All cables of a gantry robot plug in at one place, inside the open end of a sheet-metal trough. Design the panel that holds the sockets.

The trough is 195 mm wide inside with walls 138 mm high, and its floor is 2.3 mm sheet. Nine fittings are needed: three power sockets, two signal sockets and an air coupling on M25 x 1.5 stems with 30 mm collars, and three encoder sockets on M20 x 1.5 stems with 25 mm collars. The stems' threads are 12 mm long. Plugs are up to 27 mm across, and are tightened by hand from the open end. Behind the panel each fitting needs 45 mm, and its line runs on into an energy chain with lanes 17 mm apart. Someone will tug at these plugs. 20 a year.

Six 30 mm collars and three of 25 mm take 255 mm side by side, and won't go in 195 mm. I stagger them over three rows, 40 mm apart in height, and step each 19 mm sideways from the last. That keeps them close to the order and spacing of the chain's lanes, so the lines don't cross behind. Neighbours are at least 44 mm apart, which leaves 17 mm between plugs for fingers.

A rolled angle gives panel and foot in one piece without bending or welding. I saw 188 mm from S235 angle, 127 x 76 x 6.35 mm. It stands 127 mm high under the trough's edge, with about 4 mm free at each side.

The stems screw into tapped holes in the 6.35 mm leg. Two tapped M6 holes in the foot, 120 mm apart, take screws from under the trough. The foot runs back under the glands, so it resists a pull on the plugs.

CAD program (build123d, mm):

```python
"""Socket angle."""

from build123d import *

T6 = 6.35


def pair(size, middle=0):
    return [middle - size, middle + size]


def row(count, pitch, middle=0):
    return [middle + (i - (count - 1) / 2) * pitch for i in range(count)]


def grid(xs, ys):
    return [(x, y) for x in xs for y in ys]


SOCKET_LEG = 127
SOCKET_FOOT = 76.2
SOCKET_ANGLE_L = 188
SOCKET_ROWS, SOCKET_PITCH, SOCKET_ANGLE_SCREWS = row(3, 40, 66), 19, grid(pair(60), [35])
POWER, ENCODER, SIGNAL, AIR = "Panel socket", "Encoder socket", "Signal socket", "Air coupling"
STEMS = {POWER: 25, ENCODER: 20, SIGNAL: 25, AIR: 25}
SOCKET_KINDS = [SIGNAL, ENCODER, POWER, ENCODER, POWER, POWER, ENCODER, SIGNAL, AIR]
SOCKETS = [(x, SOCKET_ROWS[i % 3]) for i, x in enumerate(row(len(SOCKET_KINDS), SOCKET_PITCH))]


def angle_bar(w, h, wall, length):
    """Along x, with its heel on the axis and its legs along +y and +z."""
    with BuildPart() as bar:
        with BuildSketch(Plane.YZ):
            Polygon((0, 0), (w, 0), (w, wall), (wall, wall), (wall, h), (0, h), align=None)
        extrude(amount=length / 2, both=True)
    return bar.part


with BuildPart() as angle:
    add(angle_bar(SOCKET_FOOT, SOCKET_LEG, T6, SOCKET_ANGLE_L))
    with Locations(*SOCKET_ANGLE_SCREWS):
        Hole(6 / 2)
    with Locations(Plane.XZ):
        for at, kind in zip(SOCKETS, SOCKET_KINDS):
            with Locations(at):
                Hole(STEMS[kind] / 2)

result = angle.part
```
